A radial fan impeller for a window robot is moulded with open blades. This ring closes them on the inlet side and turns with them at up to 22,000 rpm. Heights in mm from the pane; the fan's axis is the centre.

- Nine blades of PBT-GF30, 1.2 thick at their ends. Each follows an arc through radius 15.5 at 0°, 23 at -35° and 31.2 at -58°.
- Beyond radius 18.95 the blades end at z 58.2. Inside it they reach down to z 57.7.
- The impeller's outer radius is 32, and its inlet radius 19.
- The fixed plate below has its face at z 56. Two rings on it, at radius 21.8 and 25, are 1 wide and 0.8 high.
- Exhaust must not leak back to the inlet, and nothing may rub.
- Damp air carries traces of glass cleaner.
- The joint to the blades must be permanent and balanced.

The ring has to join the blades for good, so it takes their material, glass-filled PBT, and is welded on by ultrasound.

It is 1.4 mm thick, from z 57.3 to 58.7. Nine curved grooves, 0.5 mm deep, receive the blade ends. Each groove is 0.12 mm narrower than the blade on either side, and that overlap melts into a shear joint. The bore, radius 19 mm, fits over the step in the blades with 0.05 mm of play, which centres the ring and helps the balance. That isn't enough alone: 0.05 mm off centre, this ring of 4.7 g gives 0.24 g mm, while grade G6.3, usual for fans, allows the welded impeller of some 15 g about 0.04 g mm at 22,000 rpm. So the impeller is balanced after welding, once it is pressed on its motor's shaft, as refitting it could shift it by more than the 0.003 mm that this grade allows. This ring's rim is ground between the blades, with the dust sucked off; for the play alone that takes up to 8 mg (0.24 g mm / 32 mm). The place and depth of the cut differ from piece to piece, so the model shows the rim whole.

Below it, an inlet collar and a ring at radius 23.4 mm reach down to z 56.5. The ring runs between the two fixed ones with gaps of 0.68 mm at the sides and 0.5 mm below, so air has no straight way back. This slows the leak but doesn't stop it, so that need is met only in part: as nothing may rub, a slit of 0.5 mm stays open under the collar, about 60 mm² all round. No ring that turns clear of the plate can close it, so the two needs can't both be met in full: whoever set them must state how much leak the fan can bear, and the slit must be judged by that.

At 22,000 rpm the rim runs at 74 m/s. Density times speed squared gives about 8 MPa, which is low for this material.

CAD program (CadQuery, mm):

```python
"""Impeller shroud. Its rim is drawn whole: what is ground off to balance it differs from piece to piece."""

import math
import cadquery as cq

SEAT_TOP = 56
INLET_R = 19
IMPELLER_R, BLADES, BLADE_T, BLADE_R, BLADE_WRAP = 32, 9, 1.4, 15.5, 58
SHROUD_Z = 57.3
BLADE_Z = 58.7
IMPELLER_Z = 64.2
SHROUD_BAFFLE = 23.4
BAFFLE_T = 1
BAFFLE_H = 0.8
WELD_DEPTH, WELD_SHEAR = 0.5, 0.12  # each blade is welded into a groove of the shroud, which is so much narrower a side


def ring(*points):
    """Turns a half section, given as (r, z), about z."""
    return cq.Workplane("XZ").polyline(points).close().revolve(360, (0, 0), (0, 1))


def baffle(r, root, tip):
    """A ring of the labyrinth that slows the leak of the fan's exhaust back to its inlet."""
    inner, outer = r - BAFFLE_T / 2, r + BAFFLE_T / 2
    return ring((inner, root), (inner + 0.05, tip), (outer - 0.05, tip), (outer, root))


def blade_plan(thickness, z):
    """Blades lean back from a turn about +z."""
    polar = lambda r, a: cq.Vector(r * math.cos(math.radians(a)), r * math.sin(math.radians(a)), 0)
    points = [polar(BLADE_R, 0), polar(23, -0.6 * BLADE_WRAP), polar(IMPELLER_R - 0.8, -BLADE_WRAP)]
    center = cq.Edge.makeThreePointArc(*points).arcCenter()
    outer = [p + (p - center).normalized() * (thickness / 2) for p in points]
    inner = [p - (p - center).normalized() * (thickness / 2) for p in points]
    return (
        cq.Workplane("XY", origin=(0, 0, z))
        .moveTo(outer[0].x, outer[0].y)
        .threePointArc(outer[1], outer[2])
        .tangentArcPoint(inner[2], relative=False)
        .threePointArc(inner[1], inner[0])
        .tangentArcPoint(outer[0], relative=False)
        .close()
    )


shroud = ring(
    (INLET_R, SEAT_TOP + 0.5),
    (INLET_R + 1.4, SEAT_TOP + 0.5),
    (INLET_R + 1.8, SHROUD_Z),
    (IMPELLER_R, SHROUD_Z),
    (IMPELLER_R, BLADE_Z),
    (INLET_R, BLADE_Z),
)
shroud = shroud.union(baffle(SHROUD_BAFFLE, SHROUD_Z, SHROUD_Z - BAFFLE_H))

edge = BLADE_T - 2 * (IMPELLER_Z - BLADE_Z) * math.tan(math.radians(1))
groove = blade_plan(edge - 2 * WELD_SHEAR, BLADE_Z).extrude(-WELD_DEPTH)
for i in range(BLADES):
    shroud = shroud.cut(groove.rotate((0, 0, 0), (0, 0, 1), i * 360 / BLADES))

result = shroud
```
